Where each arm of a spraying drone enters the body there is a narrow gap round the tube. Spray and wash water must be kept out of it.

Datum: the arm's axis where it meets the body's face.

- The tube is octagonal, 35 mm across flats, corners cut back 6.5 mm. It doesn't move in use.
- The face round it is nearly flat: 32 mm to each side, 28 mm up and 26 mm down. From the axis's height it leans back 0.6° both upward and downward, 0.3 mm at 26 mm. Under the tube a welded-in piece, 37 mm wide, lies up to 0.4 mm back, with a step of 0.2 to 0.3 mm at each side seam where the part crosses it.
- The part goes on over the tube's bare inner end before the arm is fitted, and must hold its place without tools or glue.
- It meets sun, dust, farm chemicals and 0 to 40 °C.
- Six per machine, 18,000 a year.

It must stretch over an octagon, stay tight for years outdoors and stand up to diluted farm chemicals, so I choose EPDM, press-cured in a simple mould.

The shape is a shallow cup, 14 mm long, with its open side to the body. The face allows a radius of 26 mm downward, which sets the outside at 52 mm. The cup's 3 mm rim bears on the face clear of the gap. Its end wall is 4 mm thick and does the gripping: the hole is the tube's own octagon made 0.5 mm smaller a side, about 3% of stretch, so friction holds the collar where it is pushed. The flats also stop it turning.

Between rim and end wall the inside is hollow for 10 mm, so the rim can give a little when it is pressed against the body. It has to: the face falls back by up to 0.4 mm under it, 4% of the hollow's depth, so the collar is pushed home until the rim touches all round. Whether the rim also shuts the steps at the two seams is to be tried with a hose on the first mouldings. Thirty-six shallow grooves run along the outside.

CAD program (CadQuery, mm):

```python
"""Root collar. A ribbed boot; z points away from the body."""

import math
import cadquery as cq

TUBE_D = 35
TUBE_CORNER = 6.5
RUBBER_GRIP = 0.5  # a side, by which the hole is smaller than the tube
COLLAR_D, COLLAR_L, COLLAR_RIBS = 52, 14, 36


def slope(angle):
    return math.tan(math.radians(angle))


def octagon(grow=0):
    """The tube's outline, grown all round."""
    a, b = TUBE_D / 2 + grow, TUBE_D / 2 - TUBE_CORNER + grow * slope(22.5)
    return [(a, -b), (a, b), (b, a), (-b, a), (-a, b), (-a, -b), (-b, -a), (b, -a)]


r = COLLAR_D / 2
cavity = cq.Workplane("XY").circle(r - 3).extrude(COLLAR_L - 4)
hole = cq.Workplane("XY").polyline(octagon(-RUBBER_GRIP)).close().extrude(COLLAR_L)
grooves = cq.Workplane("XY").polarArray(r, 0, 360, COLLAR_RIBS).rect(1.6, 1.8).extrude(COLLAR_L)

collar = (
    cq.Workplane("XY")
    .circle(r)
    .extrude(COLLAR_L)
    .faces(">Z")
    .edges()
    .fillet(3)
    .cut(cavity)
    .cut(hole)
    .cut(grooves)
)

result = collar
```
